A vehicle's controls sit in a drawer 344 deep, 993 wide and 260 high, and this part is its floor, front and back; two 4 mm side walls complete the width. From the middle of the floor, with positions across the width:

- front, 141 up: seven 22 mm panel devices every 97.5 from -232.5, and a 52 mm meter at -337.5
- front, 56 up: a handle with M5 screws at 14.5 ± 64
- floor, 121 toward the back: a terminal rail with M5 screws at ±408
- floor, 19 toward the front: M5 screw pairs at -285.5 ± 83, -85.5 ± 30.5 and 64.5 ± 63, and a circuit board at 244.5 with six M3 supports on 90 x 120

The units weigh under 3 kg and are screwed in from above. One is needed per vehicle, 20 a year.

Floor, front and back form a U, so one 2 mm sheet of DC01 with two folds does it. Every hole is laser-cut in the flat, which keeps the devices in line without any marking out.

The strip is 985 mm long, so the two 4 mm side walls close its ends and bring the drawer to 993. They are welded on and hold the U square. The upright front and back stiffen the long floor, which has only light units to bear.

A 2 mm floor is too thin to tap for M5, and nuts underneath could not be held once the drawer is in. The unit holes are therefore 6.4 mm, for clinch nuts pressed in from below, and the six board holes are 4.2 mm for pressed M3 standoffs.

The front has 22.5 mm holes for the panel devices and 52.5 mm for the meter. The handle is below them, where a hand does not knock the switches.

CAD program (CadQuery, mm):

```python
"""Drawer tray. Back, floor and front; the origin is under the middle."""

import cadquery as cq

RIB_YS = (-1095, -54, 730)  # ribs of the vehicle's frame; the drawer sits midway between the first two
PANEL_HOLE = 22.5
DRAWER_Y, DRAWER_FACE, DRAWER_Z, DRAWER, DRAWER_T = (RIB_YS[0] + RIB_YS[1]) / 2, 893, 408, (344, 993, 260), 2
DRAWER_SIDE_T = 4
DRAWER_X = DRAWER_FACE - DRAWER[0] / 2
BUTTON_Z, BUTTON_YS, METER_Y, HANDLE_AT, HANDLE_L = 549, [-807 + 97.5 * k for k in range(7)], -912, (-560, 464), 128
BOARD_AT = (740, -330)
BOARD_HOLES = [(x, y) for x in (-45, 45) for y in (-60, 0, 60)]
DRAWER_GEAR = {"Terminal strip": ((60, 800, 45), (600, DRAWER_Y)), "Controller": ((100, 150, 75), (740, -860)),
               "Safety relay": ((110, 45, 90), (740, -660)), "Radio receiver": ((80, 110, 45), (740, -510))}
EAR = 8
CLINCH_HOLE = 6.4
SIGNS = (-1, 1)


def channel(width, legs, thickness, length):
    """A U of these outside sizes, standing on its back."""
    outside = (
        cq.Workplane("XY")
        .box(width, length, legs, centered=(True, True, False))
        .edges("|Y and <Z").fillet(2 * thickness)
    )
    inside = (
        cq.Workplane("XY", origin=(0, 0, thickness))
        .box(width - 2 * thickness, length + 2, legs, centered=(True, True, False))
        .edges("|Y and <Z").fillet(thickness)
    )
    return outside.cut(inside)


def ear_spots(size, at):
    """The two screws of a flanged unit."""
    x, y = at
    return [(x, y + s * (size[1] / 2 + EAR)) for s in SIGNS]


DRAWER_INSIDE = DRAWER[1] - 2 * DRAWER_SIDE_T

depth, _, height = DRAWER
front = cq.Workplane("YZ", origin=(depth / 2, -DRAWER_Y, -DRAWER_Z))
floor = cq.Workplane("XY", origin=(-DRAWER_X, -DRAWER_Y, DRAWER_T))

tray = (
    channel(depth, height, DRAWER_T, DRAWER_INSIDE)
    .copyWorkplane(front)
    .pushPoints([(y, BUTTON_Z) for y in BUTTON_YS])
    .hole(PANEL_HOLE, DRAWER_T)
    .pushPoints([(METER_Y, BUTTON_Z)])
    .hole(52.5, DRAWER_T)
    .pushPoints([(HANDLE_AT[0] + s * HANDLE_L / 2, HANDLE_AT[1]) for s in SIGNS])
    .hole(5.5, DRAWER_T)
    .copyWorkplane(floor)
    .pushPoints([spot for size, at in DRAWER_GEAR.values() for spot in ear_spots(size, at)])
    .hole(CLINCH_HOLE, DRAWER_T)
    .pushPoints([(BOARD_AT[0] + x, BOARD_AT[1] + y) for x, y in BOARD_HOLES])
    .hole(4.2, DRAWER_T)
)

result = tray
```
